This part insulates and carries three knife-switch poles under an earthed steel ceiling, at 600 V and 400 A. Datum: the face the copper bars lie on is z = 0, the ceiling z = 42; the blade-hinge row is y = 0, the middle pole x = 0.

Poles are at x = 0 and ±115. Bars are 38 mm wide.
- Joint-bolt heads, 13.2 mm across and 5.5 high, stand up from the bars at y = ±11 and 115 ± 11.
- M6 bolts hold the bars at ±12.5 from each pole, y = 0 and 148. Their live heads are 5.5 mm high.
- Arc chutes: 4.2 mm tapping screws at ±35 from each pole, y = 88 and 142.
- Ceiling holes for 6.3 mm tapping screws: x = ±70 and ±160, y = -47 and 121.
- A 3 mm shield wall meets the part at y = 74.

Keep 25.4 mm of air from live metal to earth. A fault pushes each pole sideways with 650 N, on its blade, which lies 54 mm below z = 0 and is held at y = 0 and 115. 1,000 a year.

Arcs and live bars call for a track-resistant thermoset, so I mould this in BMC. At 1,000 a year one mould replaces a slab, eight standoffs and their fastenings.

An 8 mm slab, 356 x 228 mm, carries the bars. Above it stand the 5.5 mm mounting heads, which leaves 42 - 8 - 5.5 = 28.5 mm to the ceiling. Eight hollow feet reach the ceiling. Each has a 5 mm floor at the top, so the earthed screw head sits deep in the foot, well away from the bars.

The joint heads drop into blind pockets 6 mm deep. The bars therefore lie flat, and the joints clamp metal to metal without squeezing plastic. In a fault, four bolts share a pole's 650 N, about 160 N each, but levers add to that. The jaw takes half the push 33 mm from its bar's two bolts, which adds 325 x 33 / 25 = 430 N along the bar, so about 460 N in all on each. The blade also lies 54 mm below the bars and tips them: 325 x 54 / 31.5, from the bar's edge to the far bolt, pulls that bolt with about 560 N. On the slab that is 460 / (6 x 8) = 10 MPa in the hole and 5.5 MPa under the head, where BMC bears some 100 MPa.

Ribs 24 mm high tie each row of feet together. A 3.5 mm groove takes the shield's edge, and a rib behind it carries that wall on toward the ceiling. Walls, feet and pockets have draft.

The model, in CadQuery:

```python
"""Switch base. The blade-hinge row, y = 0 in the brief, is at y = 235 here; x and z are as in the brief."""

import cadquery as cq


def both(xs, ys):
    """A pattern that is mirrored about x = 0."""
    return [(s * x, y) for s in (1, -1) for x in xs for y in ys]


CLEAR = 6.6
BASE_ROWS = (188, 356)
BASE_SCREWS = both([70, 160], BASE_ROWS)
POLES = (-115, 0, 115)
CLIP_BOLTS = (-11, 11)
BAR_BOLTS = (-12.5, 12.5)
SLAB, STAND, FOOT_FLOOR = 8, 42, 5  # moulded bases
PIVOT_Y, SPAN = 235, 115
JAW_Y = PIVOT_Y + SPAN
LINE_BOLT_Y = 383
CHUTE_W = 50
CHEEK_SCREWS = (-27, 27)
CHEEK_REACH = 10
SWITCH_W = 356
SHIELD_Y = 309
SHIELD_T = 3


def cones(points, r1, r2, height):
    """Upright cones that stand on z = 0."""
    cone = cq.Solid.makeCone(r1, r2, height)
    return cq.Workplane("XY").pushPoints(points).eachpoint(lambda loc: cone.moved(loc))


def base(xs, ys, ribs, feet, clips, bores):
    """A moulded slab on ribs and hollow feet, which sink the earthed screws away from live metal."""
    outline = cq.Sketch().rect(xs, ys[1] - ys[0]).vertices().fillet(6)
    rib_bars = (
        cq.Workplane("XY", origin=(0, 0, SLAB))
        .pushPoints([(0, y) for y in ribs])
        .rect(2 * max(feet)[0], 6)
        .extrude(24, taper=1.5)
    )
    clip_bolts = [(x, y + v) for x in POLES for y in clips for v in CLIP_BOLTS]
    body = (
        cq.Workplane("XY", origin=(0, sum(ys) / 2, 0))
        .placeSketch(outline)
        .extrude(SLAB, taper=1)
        .union(rib_bars)
        .union(cones(feet, 13, 11.5, STAND))
        .cut(cones(feet, 8.5, 7.5, STAND - FOOT_FLOOR))
        .cut(cq.Workplane("XY").pushPoints(feet).circle(CLEAR / 2).extrude(STAND + 1))
        .cut(cones(clip_bolts, 7.5, 7.25, 6))  # the joint bolts bear on the bars, in blind pockets
    )
    for d, places in bores:
        body = body.cut(cones(places, d / 2 + 0.1, d / 2, SLAB))
    return body


bolts = [(x + u, y) for x in POLES for y in (PIVOT_Y, LINE_BOLT_Y) for u in BAR_BOLTS]
screws = [(x + u, JAW_Y + v) for x in POLES for u, v in both([CHUTE_W / 2 + CHEEK_REACH], CHEEK_SCREWS)]

# groove for the shield's front
groove = (
    cq.Workplane("XY", origin=(0, SHIELD_Y, 0))
    .rect(SWITCH_W - 12, SHIELD_T + 2)
    .extrude(3.5, taper=10)
)
# rib that carries it on to 3 mm below the ceiling
shield_rib = (
    cq.Workplane("XY", origin=(0, SHIELD_Y, SLAB))
    .rect(SWITCH_W - 4, 6)
    .extrude(STAND - SLAB - 3, taper=1.5)
)

result = (
    base(SWITCH_W, (172, 400), BASE_ROWS, BASE_SCREWS, (PIVOT_Y, JAW_Y), [(CLEAR, bolts), (3.3, screws)])
    .cut(groove)
    .union(shield_rib)
)
```
